- Front wall of an outdoor camera box. It closes one end of an open-topped trough of 3 mm 5052 sheet, 222 wide and 114 high, with lower corners of R7 outside.
- Datum: middle of the lower front edge, x across, z up (mm).
- Two window rings with M48 threads at (±41, 58). Each has a Ø66 flange outside and a nut behind, and can clamp up to 10.
- A wiper shaft's bush, Ø9.03, is held at (41, 17).
- The lid above is held by M4 screws at x ±32 and ±96, 4 behind the front face.
- Load: a 150 N push on the face.
- Must keep out rain and dust, IP54.
- 150 a year.

The lid's screws run down into this wall's upper edge, and that sets its thickness. With the screws 4 mm behind the face, an 8 mm plate puts them in its middle and leaves 2 mm of metal beside each M4 thread. The threads are 10 mm deep. The same 8 mm gives the wiper's bush a long seat and makes a 150 N push harmless.

I laser-cut the plate from 5052, the trough's alloy, so the two can be welded into one tight box. The outline follows the trough, with R7 at the lower corners.

The ring holes are Ø48.3, loose on the M48 threads, because the flanges and nuts do the clamping. The bush's hole is Ø9, so the bush presses in. A laser can't hold that fit through 8 mm: it cuts the hole at Ø8, which is drilled to 8.8 and reamed to 9 H7 after welding.

After cutting, the outer edge is rounded to 3 mm on the sides and bottom; the top stays square under the lid. A shallow groove, 2 mm wide, crosses the face at z 98.

CAD program (build123d, mm):

```python
"""Head front, drawn lying on its inner face.

The origin is the middle of the lower inner edge; x runs across, y is the brief's z, and the outer face is at z = 8.
"""

from functools import cache
from build123d import *

HEAD_W, HEAD_L, HEAD_H, HEAD_T, HEAD_R, END_T = 222, 284, 114, 3, 4, 8
LENS_X = 41
LENS_Z = 58
BEZEL_THREAD = 48
FACE_LINE_Z = 98
WIPER_Z = 17
LID_SCREWS = [(x, y) for x in (-96, -32, 32, 96) for y in (END_T / 2, HEAD_L - END_T / 2)]
PITCH = {2: 0.4, 2.5: 0.45, 3: 0.5, 4: 0.7, 5: 0.8, 6: 1, 8: 1.25}
DOWN, UP = (Align.CENTER, Align.CENTER, Align.MAX), (Align.CENTER, Align.CENTER, Align.MIN)


def level(z, way=1):
    """A level plane that looks up (1) or down (-1); x stays x."""
    return Plane((0, 0, z), x_dir=(1, 0, 0), z_dir=(0, 0, way))


def outline(corners, plane=Plane.XY, inset=0):
    """A polygon; a corner's third number is its radius."""
    with BuildSketch(plane) as sketch:
        Polygon(*[corner[:2] for corner in corners], align=None)
        for x, y, *radius in corners:
            if radius:
                fillet(sketch.vertices().sort_by_distance((x, y, 0))[0], radius[0])
        if inset:
            offset(amount=-inset, kind=Kind.INTERSECTION)
    return sketch.sketch


def holes(plane, points, d, depth):
    with Locations(plane), Locations(*points):
        Cylinder(d / 2, depth, align=DOWN, mode=Mode.SUBTRACT)


def blind_threads(plane, points, d, depth):
    """Tapped holes, drilled two pitches deeper than their thread."""
    holes(plane, points, d, depth)
    holes(plane, points, d - PITCH[d], depth + 2 * PITCH[d])


def block(size, at=(0, 0, 0), mode=Mode.ADD):
    """A box that stands on the point."""
    with Locations(at):
        Box(*size, align=UP, mode=mode)


def channel(size):
    return [(-size[0] / 2, size[2]), (-size[0] / 2, 0), (size[0] / 2, 0), (size[0] / 2, size[2])]


LENSES = [(-LENS_X, LENS_Z), (LENS_X, LENS_Z)]
HEAD_TUB = channel((HEAD_W, 0, HEAD_H))
END_SCREWS = sorted({x for x, _ in LID_SCREWS})
END_TOP = Plane((0, HEAD_H, END_T / 2), x_dir=(1, 0, 0), z_dir=(0, 1, 0))
END_EDGE_R = 3
BUSH_D = 9


@cache
def make_head_back():
    with BuildPart() as plate:
        extrude(outline([HEAD_TUB[0], *[(*corner, HEAD_R + HEAD_T) for corner in HEAD_TUB[1:3]], HEAD_TUB[3]]), amount=END_T, dir=(0, 0, 1))
        fillet(plate.faces().sort_by(Axis.Z)[-1].edges().sort_by(Axis.Y)[:-1], END_EDGE_R)
        blind_threads(END_TOP, [(x, 0) for x in END_SCREWS], 4, 10)
    return plate.part


@cache
def make_head_front():
    with BuildPart() as plate:
        add(make_head_back())
        holes(level(END_T), LENSES, BEZEL_THREAD + 0.3, END_T)
        holes(level(END_T), [(LENS_X, WIPER_Z)], BUSH_D, END_T)
        block((HEAD_W, 2, 1), (0, FACE_LINE_Z, END_T - 0.5), Mode.SUBTRACT)
    return plate.part


result = make_head_front()
```
